A camera pod tilts between the two cheeks of a fork. When it is turned aside, the cheeks' ends meet whatever the crawler drives into. Design the bumper that ends one cheek. Each crawler has two, so 400 are needed a year, and crews should be able to replace a battered one.

Datum: where tilt axis and head axis cross.

- The cheek is rounded to 41 about the tilt axis and ends flat, 27 ahead. It reaches from 29 to 36 out, with a cover outside it to about 45, which stops 0.3 short of the cheek's end.
- It has two M2.5 threads, 6 deep, 32.7 out and 12 above and below.
- The pod fills the gap to 28.5 out and swings past.
- The head is 88 across.

Take 580 N from straight ahead, the crawler's full drive rating. It lives in sewage and grit.

A knock should go straight into the cheek, not through screws. The tip therefore sits flat on the cheek's end, where 580 N spread over some 400 mm² is 1.5 MPa. A knock on the tip's outer edge does reach the screws: it lands up to 8 mm outside the cheek and levers the tip about the cheek's edge, 3.3 from the screws, which pulls them with at most 580 x 8 / 3.3 = 1,400 N. That is 700 N each, where an M2.5 screw of A4-70 stainless bears some 1,500 N before it yields. The tip is milled from 6061-T6 and anodised.

From the side it is an arc of 41 radius about the tilt axis, 14 thick at its middle, with no corner to catch on a pipe joint above or below. Seen from above, its outer front edge is rounded to 3 mm. A square edge would catch on a joint that stands in from the side, however little. The round one meets a joint that overlaps it by 1 mm at 48° to the line of travel, and can slide past the tip; beyond 3 mm of overlap the joint still meets the front head-on. Where the rounding runs out, above and below, it leaves up to 0.5 mm of the cheek's own corner bare. Outside it follows the head's 88 mm round and shields the end of the cheek's cover, all but the outermost 1 mm. That end is square, and a joint that has slid past the tip can still catch on it; the cover's outer front edge should be bevelled by 1.5 mm. The inner face stays 29 out, flush with the cheek, so the pod keeps its half millimetre.

Two M2.5 screws hold it. Their heads lie in 5 mm counterbores with 5 of metal beneath, out of reach of scrapes. A damaged tip comes off from the front without opening any seal.

The model, in CadQuery:

```python
"""Fork tip. The bumper that ends a cheek; drawn as the left one.

z runs ahead along the head axis, y is up and x is out; the tilt axis lies at z = 171.
"""

import math
import cadquery as cq

SIDES = (-1, 1)
CLEARANCE = {2: 2.4, 2.5: 2.9, 3: 3.4, 4: 4.5, 5: 5.5}
TILT_Z = 171
FORK_R = 41
FORK_GAP = 29
FORK_END, TIP_SEAT, TIP_SCREWS = 198, 203, [(32.7, side * 12) for side in SIDES]
TIP_ROUND = 3  # radius of the outer front edge
BARREL_R = 88 / 2
CHEEK_CROWN = 45

half_chord = math.sqrt(BARREL_R ** 2 - FORK_GAP ** 2)

# The fork from the side, rounded about the tilt axis.
fork_round = cq.Workplane("YZ", origin=(0, 0, TILT_Z)).circle(FORK_R).extrude(FORK_GAP + CHEEK_CROWN)

part = (
    cq.Workplane("XY", origin=(0, 0, FORK_END))
    .moveTo(FORK_GAP, -half_chord)
    .threePointArc((BARREL_R, 0), (FORK_GAP, half_chord))
    .close()
    .extrude(TILT_Z + CHEEK_CROWN - FORK_END)
    .intersect(fork_round)
)

# the outer front edge, rounded so that a joint that stands in from the side can slide past
part = (
    part.edges()
    .filter(lambda e: e.Center().x > FORK_GAP + 1 and e.Center().z > FORK_END + 1)
    .fillet(TIP_ROUND)
)

result = (
    part.copyWorkplane(cq.Workplane("XY", origin=(0, 0, TILT_Z + FORK_R)))
    .pushPoints(TIP_SCREWS)
    .cboreHole(CLEARANCE[2.5], 5, TILT_Z + FORK_R - TIP_SEAT)
)
```
